Two of these hold a latch spring to the side wall of a slide-in power supply, so we need 200,000 a year.

Measured from the wall's outer face, the stack is 1.0 of galvanised steel and then 0.8 of hard stainless spring. Both have Ø2.1 holes, and the wall's are countersunk at 90° to Ø3.3 on the outer face. The outer face slides along the bay with only tenths of a millimetre to spare, so nothing may stand out there. Inside there is room for 2 beyond the spring.

Pressing the release with 11 N, 75 in front of the spring's rear edge, levers the spring off the wall. The fixings are 4 from that edge. Each therefore sees 11 × 75 / 4 / 2 = 103 N of pull, at every swap. The joint never has to come apart.

A permanent joint in thin sheet with a flush outside calls for a countersunk rivet. The head is a 90° cone, Ø3.3 at the surface and 0.65 deep. It ends level with the wall and leaves 0.35 of the wall's thickness under it.

The shank is Ø2, which enters the holes with 0.1 play. At 103 N it carries 103 / 3.14 = 33 MPa, so strength doesn't drive the size.

The inner end is peened over the spring to a head of Ø3.2 and 0.6 high, well inside the room of 2. That needs a soft metal that spreads without cracking, so the rivet is cold-headed from C10C steel. Zinc plating suits the galvanised wall.

The part in CadQuery (millimetres):

```python
"""Leaf rivet. Flush with the wall at z = 0; with a tail length, the rivet before it is peened."""

import cadquery as cq

BASE_T = 1.0
RIVET_D = 2
RIVET_SINK = 3.3
LEAF_T = 0.8

tail = None

grip, r = BASE_T + LEAF_T, RIVET_D / 2
profile = cq.Workplane("XZ").lineTo(RIVET_SINK / 2, 0).lineTo(r, r - RIVET_SINK / 2)
if tail:
    profile = profile.lineTo(r, -grip - tail).lineTo(0, -grip - tail)
else:
    profile = (
        profile.lineTo(r, -grip)
        .lineTo(1.6, -grip)
        .lineTo(1.6, -grip - 0.6 + 0.3)
        .tangentArcPoint((-0.3, -0.3), relative=True)
        .lineTo(0, -grip - 0.6)
    )

result = profile.close().revolve(360, (0, 0, 0), (0, 1, 0))
```
